One line of a wall-mounted gas panel carries vacuum through a ball valve and a gauge. It is built on the bench and hung as one unit; this part carries it on the wall rails.

- Heights count from midway between two level rails, 600 mm apart, and widths from the line's axis.
- Each rail has a flat front 41 mm high. Its 22 mm mouth holds an M10 channel nut on the axis, whose bolt has a 25 mm washer.
- Two tube supports sit 266 mm above and below the middle, their backs 15 mm in front of the rails. Each has two M4 threads in its back, 21 mm apart.
- A 45 × 89 mm label sits 12 mm right and 152.5 mm up.
- Load: 5 kg, and a 50 N push on the valve's lever, parallel to the wall and 62 mm in front of the supports' backs.
- Room: 90 mm wide.
- Clean room, wiped with alcohol.
- 60 a year.

The part has to bridge 600 mm between rails and hold the supports 15 mm in front of them, without adding much to a unit that is lifted by hand.

I fold it from 1.5 mm stainless 304 as a shallow tray, 80 mm wide. Skirts reaching 12 mm back from the face raise its second moment of area from 80 × 1.5³ / 12 = 22.5 mm⁴ to about 1,210 mm⁴. A flat plate would need 5.7 mm for that, and would weigh about three times as much.

Each end steps back 13.5 mm to a foot 1.5 mm thick and 41 mm long, which covers the rail's front and has an 11 mm hole for the M10 bolt. The skirts stop short of the steps, with a notch at each corner, so that the two folds don't tear each other.

Four 4.5 mm holes take the supports' screws from behind. Laser cutting and folding need no special tool for 60 a year, and the polished face wipes clean.

CAD program (build123d, mm):

```python
"""Plain backplate. Its front face lies on z = 0, with Y up and the origin straight behind the line's axis, midway between the rails."""

from types import SimpleNamespace as Sizes
from build123d import *

SMALL_LINE = 5
PURE_LINES = (5, 6, 7)
VACUUM_LINE = 8
PLATE_Z, RAIL_SPACING = 410, 600  # height of the plate's middle on the panel, and the rails' distance apart
REGULATOR_Z, VACUUM_VALVE_Z = 345, 356
SPOOL = 73
CLEAR = {2: 2.2, 4: 4.5, 5: 5.5}
SHEET = 1.5  # backplates, brackets and straps; also their inside bend radius
PLATE = Sizes(w=80, length=640, face=558, high=15, skirt=12, relief=3, notch=4, hole=11)
SUPPORT = Sizes(w=32, t=10, cap=10, gap=0.6, screws=21, y=266, head=7.5, seat=5.8, tap=9)  # screwed on from behind
FOOT_HOLE = 8
REGULATOR_BRACKET = Sizes(name="Regulator bracket", crown=50, w=50, turn=0, screw_angle=0, holes=((-17, 1), (17, 1), (-17, -1), (17, -1)))
VALVE_BRACKET = Sizes(name="Valve bracket", crown=36, w=36, turn=90, screw_angle=35, holes=((11, 1), (-11, -1)))
CLINCH = {4: Sizes(d=7.9, h=2, shank=5.4), 6: Sizes(d=11, h=4, shank=8.7)}
LARGE_TUBE = Sizes(d=12.7, wall=0.9, bend=38)  # 1/2 x 0.035 inch
SMALL_TUBE = Sizes(d=6.35, wall=0.9, bend=15)  # 1/4 x 0.035 inch
LARGE_END = Sizes(tube=LARGE_TUBE, thread=Sizes(d=19.05, p=1.27), neck=17.2, length=11.8, socket=12.8, depth=12.7, mouth=15.6, bore=10.4,
                  af=22.23, nut=17.5, core=17.8, back=10.2, ferrule=16.8, nose=3, front=4, rear=7.2, cam=1.2, cone=14.5, groove=0)
UNION_TEE = Sizes(block=21, mouth=25.8, branch=8, edge=1.5)
CONNECTOR = Sizes(mouth=57.8, hexagon=9, collar=22)  # its mouth from the regulator's centre
GASKET = 0.7
BITE = 0.05  # of each bead into the gasket, once the nut is tight
BEAD_GAP = GASKET - 2 * BITE
LARGE_SEAL = Sizes(name="face seal 1/2", tube=LARGE_TUBE, thread=Sizes(d=22.23, p=1.814), bore=10.2, bead=14.5, head=18.8, collar=20.1, core=20.4, neck=15.2, nose=19.4,
                   male=19, relief=3, male_af=23.81, male_hexagon=7.5, female=14.2, af=27, nut=22.4, back_bore=15.5, gasket=(19.8, 11.2),
                   gland=37, port_gland=30, block=18, run=22.5)
SMALL_SEAL = Sizes(name="face seal 1/4", tube=SMALL_TUBE, thread=Sizes(d=14.29, p=1.411), bore=4.6, bead=7.85, head=11.4, collar=12.65, core=12.9, neck=8.9, nose=12.2,
                   male=15.7, relief=2.4, male_af=15.88, male_hexagon=7.1, female=12.7, af=19.05, nut=20.6, back_bore=9.1, gasket=(11.9, 5.6),
                   gland=40, port_gland=18, block=11, run=15.5)
WELD_STUB = 7
PURE = Sizes(d=50, flats=46, thread=Sizes(d=45, p=1.5), neck=42.8, rim=41, chamber=38, ring=50, ring_top=35, blend=2, step=43, step_top=42, barrel=36,
             wrench=32, wrench_from=80, travel=7.5, foil=0.127, centre=25, span=39, fold=0.55, backing=0.2)
STUB_END = PURE.flats / 2 + WELD_STUB
BALL_VALVE = Sizes(af=27, half=18, end=7)
LARGE_VALVE = Sizes(seal=LARGE_SEAL, half=38.5, w=34, way=8, thread=Sizes(d=30, p=1), neck=28.4, nut=34, rim=28.6, chamber=26, inlet=7.5, seat=11.5, collar=12.5,
                    outlet=6, outlet_y=9.9, dome=1, button=12, crown=60, guide=13.2, bonnet=40.2, turn=450)
SMALL_VALVE = Sizes(seal=SMALL_SEAL, half=29.2, w=27, way=SMALL_SEAL.bore, thread=Sizes(d=26, p=1), neck=24.4, nut=30, rim=24.6, chamber=22, inlet=4.4, seat=9, collar=10,
                    outlet=4, outlet_y=8.25, dome=0.7, button=9, crown=45, guide=10.2, bonnet=40.5, turn=315)


def line_valve(n):
    return SMALL_VALVE if n == SMALL_LINE else LARGE_VALVE


def heights(n):
    """The top of line n's tail, the centres of its valve and tee, and the start of its overhead tube."""
    if n in PURE_LINES:
        valve = line_valve(n)
        seal = valve.seal
        port, run = STUB_END + seal.port_gland + BEAD_GAP, seal.run + seal.gland
        valve_z, tee_z, joint = REGULATOR_Z - port - valve.half, REGULATOR_Z + port + run, BEAD_GAP + seal.port_gland
        return Sizes(tail=valve_z - valve.half - joint, valve=valve_z, tee=tee_z, overhead=tee_z + run + joint)
    port, run = CONNECTOR.mouth - LARGE_END.depth, UNION_TEE.mouth - LARGE_END.depth
    outlet = BALL_VALVE.half + LARGE_END.length - LARGE_END.depth
    valve_z = VACUUM_VALVE_Z if n == VACUUM_LINE else REGULATOR_Z - port - SPOOL - outlet
    spools = [valve_z + outlet] if n == VACUUM_LINE else [valve_z + outlet, REGULATOR_Z + port]
    tee_z = spools[-1] + SPOOL + run
    return Sizes(tail=valve_z - outlet - BALL_VALVE.end, valve=valve_z, spools=spools, tee=tee_z, overhead=tee_z + run)


def bracket_holes(bracket):
    return [(x, side * (bracket.crown / 2 + FOOT_HOLE)) for x, side in bracket.holes]


def brackets(n):
    """Line n's hat brackets, each with its height."""
    under_valve = [(VALVE_BRACKET, heights(n).valve)] if n in PURE_LINES else []
    return [] if n == VACUUM_LINE else [(REGULATOR_BRACKET, REGULATOR_Z), *under_valve]


def plate_nuts(n):
    """Where line n's backplate has clinch nuts for its brackets."""
    return [Pos(0, z - PLATE_Z) * Rot(0, 0, size.turn) * Pos(*hole) for size, z in brackets(n) for hole in bracket_holes(size)]


def folded(plane, corners, t, radius):
    """Section of a bent strip, from the corners of its middle line and its inside radius."""
    with BuildSketch(plane) as strip:
        with BuildLine():
            middle = Wire(FilletPolyline(*corners, radius=radius + t / 2, mode=Mode.PRIVATE).edges())
            add([middle.offset_2d(t / 2, side=side, closed=False) for side in (Side.LEFT, Side.RIGHT)])
            for end in (0, 1):
                across = (middle % end).rotate(Axis.Z, 90) * (t / 2)
                Line(middle @ end - across, middle @ end + across)
        make_face()
    return strip.sketch


def barrel(d, z0, z1, mode=Mode.ADD):
    with Locations((0, 0, (z0 + z1) / 2)):
        Cylinder(d / 2, abs(z1 - z0), mode=mode)


def block(w, length, z0, z1, mode=Mode.ADD):
    with Locations((0, 0, (z0 + z1) / 2)):
        Box(w, length, abs(z1 - z0), mode=mode)


def bore(d, z0, z1):
    barrel(d, z0, z1, Mode.SUBTRACT)


nut_holes = plate_nuts(VACUUM_LINE)

step, foot = (PLATE.face - SHEET) / 2, SHEET / 2 - PLATE.high
along = [(-PLATE.length / 2, foot), (-step, foot), (-step, -SHEET / 2), (step, -SHEET / 2), (step, foot), (PLATE.length / 2, foot)]
side = (PLATE.w - SHEET) / 2
across = [(-side, -PLATE.skirt), (-side, -SHEET / 2), (side, -SHEET / 2), (side, -PLATE.skirt)]
flat = PLATE.face - 5 * SHEET
with BuildPart() as plate:
    extrude(folded(Plane.YZ, along, SHEET, SHEET), amount=PLATE.w / 2, both=True)
    with GridLocations(PLATE.w, 0, 2, 1):
        block(2 * PLATE.notch, flat, -SHEET, 0, Mode.SUBTRACT)
    extrude(folded(Plane.XZ, across, SHEET, SHEET), amount=flat / 2 - PLATE.relief, both=True)
    with GridLocations(0, RAIL_SPACING, 1, 2):
        bore(PLATE.hole, -PLATE.high, 0)
    with GridLocations(SUPPORT.screws, 2 * SUPPORT.y, 2, 2):
        bore(CLEAR[4], -SHEET, 0)
    for hole in nut_holes:
        with Locations(hole):
            bore(CLINCH[4].shank, -SHEET, 0)

result = plate.part
```
